The spring's power in a walking toy leaves through this wheel: to an upright crank, and to a governor. It runs on a smooth 2.1 mm shaft. Along the shaft, in mm from the crank's axis:

1. The plate below it ends at −1.8 and the case floor above is at 3.7.
2. The crank's pinion (8 teeth, module 0.3, shifted out 0.3) crosses the shaft's axis square, at 3.1 to 5.1 from it. It must turn 3.5 times as fast as the wheel. Beyond 5.1 the crank is a plain journal 3.3 mm across, which passes under the wheel's edge.
3. The governor's pinion, the same size, stands parallel at 6.54, reaching 3.6.
4. A pawl at 2.55 to 3.6 turns with the shaft. Its two sprung arms reach radius 4.18. Seen from above, it must drive the wheel clockwise and click the other way.
5. Crank bearings stand at radius 2.1 to 3.05, up to 1.4, and outside radius 5.9.

Spring torque reaches 8 N mm, and a forced crank puts 3 N on a tooth. It is greased. Yearly need: 100,000.

Three sets of teeth go on one acetal moulding, so nothing between them can slip. The governor's centre distance asks for 36 spur teeth of module 0.3. The crank needs 3.5 × 8 = 28 teeth, standing as a crown on the lower face between radius 4 and 4.75. At full torque a crown tooth carries 8/4.2 = 1.9 N, and 3 N when the crank is forced; I estimate that it bears about 7 N.

The pawl runs in a recess in the upper face, with ten saw teeth 0.3 mm high round its wall. That leaves 0.7 mm of rim under the spur teeth and a 0.8 mm web above the crown.

A hub 3.7 mm across reaches down inside the crank's foot bearing and gives the bore 4.2 mm of length, which keeps the wheel from tilting. The crown's thrust pushes the rim against the case floor. I leave only 0.03 mm there, so the crown mesh keeps its depth. The mould parts between spur and crown teeth, and the gate sits in a recess in the rim.

The part in CadQuery (millimetres):

```python
"""Main gear. The thrust of its crown holds its rim on the floor of the gear case."""

from math import acos, cos, degrees, pi, radians, sin, tan
import cadquery as cq

PLAY = 0.1
BEARING_PLAY = 0.1
LEAD_IN = 0.2
PARTITION_TO = -1.8
GEAR_FLOOR = 3.7
SHAFT_JOURNAL_D = 2.1
MODULE, PRESSURE_ANGLE, PINION_TEETH, SHIFT, DEDENDUM = 0.3, 20, 8, 0.3, 1.35
BACKLASH = 0.1
CROWN_BACKLASH = 0.05
MAIN_TEETH = 36
CROWN_TEETH = 28
TRAIN_ANGLES = (195, 173, 80)  # from each axis to the next
RELIEF_W = 1.2
RELIEF_DEPTH = 0.25
MAIN_GATE = (4.5, 25)
CROWN_FROM, CROWN_TO, MAIN_HUB_D, THRUST_PLAY = 4, 4.75, 3.7, 0.03
RATCHET_TEETH, RATCHET_R, RATCHET_TIP_R, RATCHET_Z = 10, 4.2, 3.9, 2.5


def polar(r, angle):
    return r * cos(radians(angle)), r * sin(radians(angle))


CROWN_ROOT_Z = MODULE * (PINION_TEETH / 2 + SHIFT + DEDENDUM)


def bore(start, mouth_at, d, lead=LEAD_IN):
    """A hole with a lead-in at its mouth."""
    r = d / 2
    profile = [(0, mouth_at), (r + lead, mouth_at), (r, mouth_at + lead), (r, start), (0, start)]
    return cq.Workplane("XZ").polyline(profile).close().revolve(360, (0, 0), (0, 1))


def relief(gate, face):
    """The recess across a running face, in which the gate is broken off."""
    r, angle = gate
    return (
        cq.Workplane(origin=(r, 0, face - RELIEF_DEPTH))
        .box(2 * RELIEF_W, RELIEF_W, RELIEF_DEPTH, centered=(True, True, False))
        .rotate((0, 0, 0), (0, 0, 1), angle)
    )


def half_tooth(count, shift, r):
    """Half the angle, in radians, that an involute tooth takes up at radius r."""
    pressure = radians(PRESSURE_ANGLE)
    there = acos(min(MODULE * count / 2 * cos(pressure) / r, 1))
    return (pi / 2 + 2 * shift * tan(pressure)) / count + tan(pressure) - pressure - tan(there) + there


def wheel(count, z, turn=0):
    """The outline of involute teeth, radial below the base circle; wheels are shifted in."""
    pitch_r = MODULE * count / 2
    base_r, tip_r = pitch_r * cos(radians(PRESSURE_ANGLE)), pitch_r + MODULE * (1 - SHIFT)
    radii = [pitch_r - MODULE * (DEDENDUM + SHIFT), base_r, (base_r + tip_r) / 2, tip_r]
    halves = [degrees(half_tooth(count, -SHIFT, r) - BACKLASH / (2 * pitch_r)) for r in radii]
    outline = cq.Workplane(origin=(0, 0, z))
    for k in range(count):
        middle = turn + 360 * k / count
        rising = [polar(r, middle - half) for r, half in zip(radii, halves)]
        falling = [polar(r, middle + half) for r, half in zip(radii, halves)]
        outline = outline.lineTo(*rising[0]) if k else outline.moveTo(*rising[0])
        outline = (
            outline.lineTo(*rising[1])
            .threePointArc(rising[2], rising[3])
            .lineTo(*falling[3])
            .threePointArc(falling[2], falling[1])
            .lineTo(*falling[0])
        )
    return outline.close()


def crown_section(r):
    """A crown tooth at radius r: the rack that rolls with the pinion there."""
    rolling_r = r * PINION_TEETH / CROWN_TEETH
    flank = tan(acos(MODULE * PINION_TEETH / 2 * cos(radians(PRESSURE_ANGLE)) / rolling_r))
    half = rolling_r * (pi / PINION_TEETH - half_tooth(PINION_TEETH, SHIFT, rolling_r)) - CROWN_BACKLASH / 2
    tip_z = CROWN_ROOT_Z - MODULE * (DEDENDUM + 1)
    root_x, tip_x = (half + (z - rolling_r) * flank for z in (CROWN_ROOT_Z, tip_z))
    corners = [(root_x, CROWN_ROOT_Z), (tip_x, tip_z), (-tip_x, tip_z), (-root_x, CROWN_ROOT_Z)]
    return cq.Wire.makePolygon([cq.Vector(x, r, z) for x, z in corners], close=True)


STAFF_FROM = PARTITION_TO + PLAY

rim, step = GEAR_FLOOR - THRUST_PLAY, 360 / RATCHET_TEETH

gear = wheel(MAIN_TEETH, CROWN_ROOT_Z, TRAIN_ANGLES[0]).extrude(rim - CROWN_ROOT_Z)
hub = cq.Workplane(origin=(0, 0, STAFF_FROM)).circle(MAIN_HUB_D / 2).extrude(CROWN_ROOT_Z - STAFF_FROM)

crown_tooth = cq.Solid.makeLoft([crown_section(CROWN_FROM), crown_section(CROWN_TO)], True)
crown = cq.Workplane().polarArray(0, 0, 360, CROWN_TEETH).eachpoint(lambda loc: crown_tooth.moved(loc))

corners = (
    (RATCHET_TIP_R, 0),
    (RATCHET_R, 0),
    (RATCHET_R, step / 6),
    ((RATCHET_R + RATCHET_TIP_R) / 2, 0.55 * step),
    (RATCHET_TIP_R, step - 3),
)
ratchet = (
    cq.Workplane(origin=(0, 0, RATCHET_Z))
    .polyline([polar(r, k * step + a) for k in range(RATCHET_TEETH) for r, a in corners])
    .close()
    .extrude(rim - RATCHET_Z)
)

result = (
    gear.union(hub)
    .union(crown)
    .cut(ratchet)
    .cut(bore(RATCHET_Z, STAFF_FROM, SHAFT_JOURNAL_D + BEARING_PLAY))
    .cut(relief(MAIN_GATE, rim))
)
```
